- The outer link of a gripper finger, between a driven knuckle and the fingertip. Datum: the knee pivot; x runs to the tip pivot at 86.3 mm, y toward the grip.
- Knee: a 5 mm pin, 26 mm long, fixed in this part, turns in the knuckle, which is 10 mm thick.
- The knuckle's tail, 5 mm high, reaches to x = 17.5; its end is rounded, so it bears only up to x = 15. It must rest on this part at y = −3.5 and stop it there; the other way the knee folds 27.6°.
- A torsion spring holds it on that stop: coils 8.8 mm across and 9.9 mm wide, on a 5 mm pin at x = 34, y = 0.9. One leg reaches 12 mm further, the other back to the tail.
- Tip pivot: two bushes, 6 mm outside and 5 mm long, in this part. The fingertip's slot is 10.4 mm wide.
- Load at the tip pivot: 570 N along x, 60 N across.
- 8,000 a year.

The load is small: beside the tip's bush hole, 570 N on 10 × 4 mm is 14 MPa. So 6061-T6 flat bar is enough, and milling gives the slots and reamed pivots without a die.

The width is 26 mm, so the pins end flush. At the knee the part is a fork with a 10.4 mm slot, which leaves the knuckle 0.2 mm each side and two cheeks of 7.8 mm to hold the pin.

Behind the fork the slot is blind. Its floor at y = −3.5 is the stop for the tail, and the spring's forward leg presses on it too. The tail's force is about 60 × 86.3 / 15 = 345 N; the floor there is 3 mm thick. The slot is open toward the grip, so the tail can swing out when the knee folds, and it ends 5 mm past the spring's leg.

The last 15 mm before the tip pivot narrow to a 10 mm tongue that enters the fingertip and holds both bushes end to end. The sides taper from 14 to 10 mm, which saves weight at the tip.

The part in CadQuery (millimetres):

```python
"""Finger."""

import math
import cadquery as cq

DOWEL_GRIP = 0.03  # on the diameter: holes that hold a dowel are reamed so much under size
LINK_L = 100
PIVOT_TIGHT = 5 - DOWEL_GRIP
BUSH_D = 6
KNUCKLE_T = 10
KNUCKLE_L = 32
KNUCKLE_ANGLE = -56
SIDE_PLAY = 0.2
TAIL_FLOOR = -3.5
ARBOR_X = 34
KNEE_WIRE = 1.4
KNEE_COIL_R = 3.7
KNEE_LEGS = (23, 12)
FINGER_W = 26
FINGER_FORK = 9
FINGER_TONGUE = 15
TIP_L = 78


def polar(r, angle):
    return r * math.cos(math.radians(angle)), r * math.sin(math.radians(angle))


KNUCKLE_END = polar(KNUCKLE_L, KNUCKLE_ANGLE)
FINGER_L = math.hypot(LINK_L - KNUCKLE_END[0], KNUCKLE_END[1])
ARBOR = (ARBOR_X, TAIL_FLOOR + KNEE_WIRE / 2 + KNEE_COIL_R)


def slot(x0, x1, y0):
    """The room of a slot from x0 to x1, open upwards from y0, with a rounded end."""
    return (
        cq.Workplane("XY", origin=(x0, y0, 0))
        .box(x1 - x0, 2 * TIP_L, KNUCKLE_T + 2 * SIDE_PLAY, centered=(False, False, True))
        .edges("|Y and >X")
        .fillet(4.5)
    )


link = (
    cq.Workplane("XY")
    .polyline([(-6.5, -7), (FINGER_L + 5, -5), (FINGER_L + 5, 5), (-6.5, 7)])
    .close()
    .extrude(FINGER_W / 2, both=True)
    .edges("|Z and <X")
    .fillet(6)
    .edges("|Z and >X")
    .fillet(4.8)
)

# the fork's slot, and the blind slot for tail and spring
link = link.cut(slot(-12, FINGER_FORK, -TIP_L))
link = link.cut(slot(-12, ARBOR_X + KNEE_LEGS[1] + 5, TAIL_FLOOR))

# the tongue
for side in (-1, 1):
    link = link.cut(
        cq.Workplane("XY")
        .box(FINGER_L, 2 * TIP_L, FINGER_W, centered=(False, True, True))
        .translate((FINGER_L - FINGER_TONGUE, 0, side * (KNUCKLE_T + FINGER_W) / 2))
    )

# the pivots
link = (
    link.cut(
        cq.Workplane("XY")
        .pushPoints([(0, 0), ARBOR])
        .circle(PIVOT_TIGHT / 2)
        .extrude(FINGER_W, both=True)
    )
    .cut(
        cq.Workplane("XY")
        .center(FINGER_L, 0)
        .circle(BUSH_D / 2)
        .extrude(FINGER_W, both=True)
    )
)

result = link
```
